A drone's motor and its speed controller stand on a moulded base on top of an arm tube. The cap closes round the tube from below and clamps the base to it.

Datum: rotor axis, and the base's lower rim at z = 0; x points outward along the arm.
- Base rim: x from −122 to 57, 92 mm wide inboard, 116 outboard, outer corners of 52 mm radius.
- Tube: 44.45 mm with a 1.2 mm wall, its axis passing z = 0 at x = −60 and falling 4° outward; it ends at x = 34. Its underside has a 20 mm hole at x = −45.
- M5 screws from below at (±22, ±28) into the motor at z = 30, and at (−90, ±36) into the controller at z = 32.4, which stands on a rubber gasket on the base. Each runs in a metal sleeve, 8 × 38 mm with a 10 × 1 mm head.
- Moment about the tube: 22 N m in cruise, 54 at worst, for seconds.
- Rain and hosing; 0 to 45 °C.
- 40,000 a year.

The cap must grip a round tube for years although plastic creeps. I mould it in PA6-GF30 as a 2.5 mm shell, 31 mm deep, with a cross rib at each pair of screws. Ribs and inboard wall carry the tube's seat.

- **Grip.** The seat's radius is 0.04 mm under the tube's, and the rim stands 0.6 mm short of the base, so the halves close on the tube and not on each other. The sleeves' seats leave the sleeves 0.3 mm short of motor and controller. The motor's four screws squeeze the plastic by that much, then tighten metal on metal. At the controller it is mostly the rubber gasket that gives, so those two screws add less grip.
- **Peg.** Creep will cost some grip, so a hollow 20 mm peg enters the tube's hole. If it took all 54 N m, that is 2.4 kN on 138 mm², 18 MPa in shear. But the tube's wall bears on only 20 × 1.2 = 24 mm² of it, with 101 MPa, about the strength of moist PA6-GF30; in cruise it is 41 MPa. So the peg keeps the mount from turning away, but the worst moment would dent it if the grip were gone. It doesn't replace the grip: a cap that lets the mount rock must be changed.
- **Screws.** Their heads lie in deep wells, reached from below.
- **Water.** The ribs at x = −90, −22 and 22 part the shell into four bays, so each has its own way out: five 6 mm holes through the floor, at (−105, 0), (−60, ±30), (0, 0) and (42, 0). Without the holes at (−105, 0) and (0, 0), the bay inboard of x = −90 and the one between x = ±22 would hold water 29 mm deep.

Walls draw at 3°, and the lower edge is rounded by 7 mm.

The part in CadQuery (millimetres):

```python
"""Front motor cap."""

import math
import cadquery as cq

WALL = 2.5  # mouldings and castings

TILT = 4
ARM_LENGTH = 655
TUBE_D = 44.45
TUBE_END = ARM_LENGTH + 34
POD = [(-122, -46, 10), (57, -58, 52), (57, 58, 52), (-122, 46, 10)]  # the third number is the corner's own radius
DECK, CAP_DEPTH, POD_GAP, POD_GRIP, POD_DRAFT, TUBE_CROSSING = 30, 32, 0.6, 0.04, 3, -60
MOTOR_SCREWS = [(22, 28), (-22, 28), (22, -28), (-22, -28)]
ESC_X = -90
ESC_SCREWS = [(ESC_X, 36), (ESC_X, -36)]
PEG_X = -45
PEG_D = 20
POD_DRAINS = [(-105, 0), (-60, 30), (-60, -30), (0, 0), (42, 0)]  # every bay between the ribs has its own
LIMITER_D, LIMITER_LENGTH, LIMITER_HEAD = 8, 38, (10, 1)
POD_DRAW = 0.3  # with base and cap closed on the tube, the screws draw this much further and then seat on the limiters
ESC_Z = DECK + 2.4
POD_SEATS = [(MOTOR_SCREWS, DECK - LIMITER_LENGTH - POD_DRAW), (ESC_SCREWS, ESC_Z - LIMITER_LENGTH - POD_DRAW)]  # screws, and the height of their heads


def pod_block(inset, depth, blend):
    """The pod's outline, inset and drawn down from the parting to a depth, with its lower rim rounded."""
    points = [(x - math.copysign(inset, x), y - math.copysign(inset, y)) for x, y, _ in POD]
    outline = (
        cq.Sketch()
        .polygon(points + points[:1])
        .vertices("<X")
        .fillet(POD[0][2] - inset)
        .reset()
        .vertices(">X")
        .fillet(POD[1][2] - inset)
        .reset()
    )
    return (
        cq.Workplane(cq.Plane(origin=(0, 0, -POD_GAP), xDir=(1, 0, 0), normal=(0, 0, -1)))
        .placeSketch(outline)
        .extrude(depth - POD_GAP, taper=POD_DRAFT)
        .faces("<Z")
        .edges()
        .fillet(blend)
    )


def posts(spots, d, z0, z1, draft):
    """A pattern of round bosses or cored holes, d across at z0."""
    h = abs(z1 - z0)
    tip = d / 2 - h * math.tan(math.radians(draft))
    post = cq.Solid.makeCone(d / 2, tip, h, cq.Vector(0, 0, z0), cq.Vector(0, 0, math.copysign(1, z1 - z0)))
    return cq.Workplane("XY").pushPoints(spots).eachpoint(lambda loc: post.moved(loc))


# a shell with a cross rib at each pair of screws
ribs = (
    cq.Workplane("XY", origin=(0, 0, -CAP_DEPTH))
    .pushPoints([(ESC_X, 0), (-22, 0), (22, 0)])
    .rect(2.6, 130)
    .extrude(CAP_DEPTH - POD_GAP, taper=0.6)
)
room = pod_block(WALL, CAP_DEPTH - WALL, 7 - WALL).cut(ribs)
cap = pod_block(0, CAP_DEPTH, 7).cut(room)

head, flange = LIMITER_HEAD
for spots, z in POD_SEATS:
    cap = cap.union(posts(spots, head + 4.6, z + flange + 3, 1 - CAP_DEPTH, -0.6))
    cap = cap.union(posts(spots, LIMITER_D + 4.5, -POD_GAP, z, -1))

# the tube's seat, open toward the parting, with tangents up from its round
r = TUBE_D / 2 - POD_GRIP
mouth = r + 0.6
touch = math.atan2(15, mouth) - math.acos(r / math.hypot(mouth, 15))
tx, ty = r * math.cos(touch), r * math.sin(touch)
start = POD[0][0] - TUBE_CROSSING - 5
end = TUBE_END - ARM_LENGTH - TUBE_CROSSING + 2
cradle = (
    cq.Workplane("YZ", origin=(start, 0, 0))
    .moveTo(-tx, ty)
    .threePointArc((0, -r), (tx, ty))
    .lineTo(mouth, 15)
    .lineTo(-mouth, 15)
    .close()
    .extrude(end - start)
    .rotate((0, 0, 0), (0, 1, 0), TILT)
    .translate((TUBE_CROSSING, 0, 0))
)
cap = cap.cut(cradle)

cap = cap.union(posts([(PEG_X, 0)], PEG_D, 1 - CAP_DEPTH, -18, 0.6))  # keys the mount to the tube
cap = cap.cut(posts([(PEG_X, 0)], PEG_D - 2 * WALL, -CAP_DEPTH, -18 - WALL, 1))
for spots, z in POD_SEATS:
    cap = cap.cut(posts(spots, head + 0.4, z + flange, -CAP_DEPTH, -0.6))
    cap = cap.cut(posts(spots, LIMITER_D + 0.1, z + flange, -POD_GAP, -1))
cap = cap.cut(posts(POD_DRAINS, 6, WALL - CAP_DEPTH, -CAP_DEPTH, -2))

result = cap
```
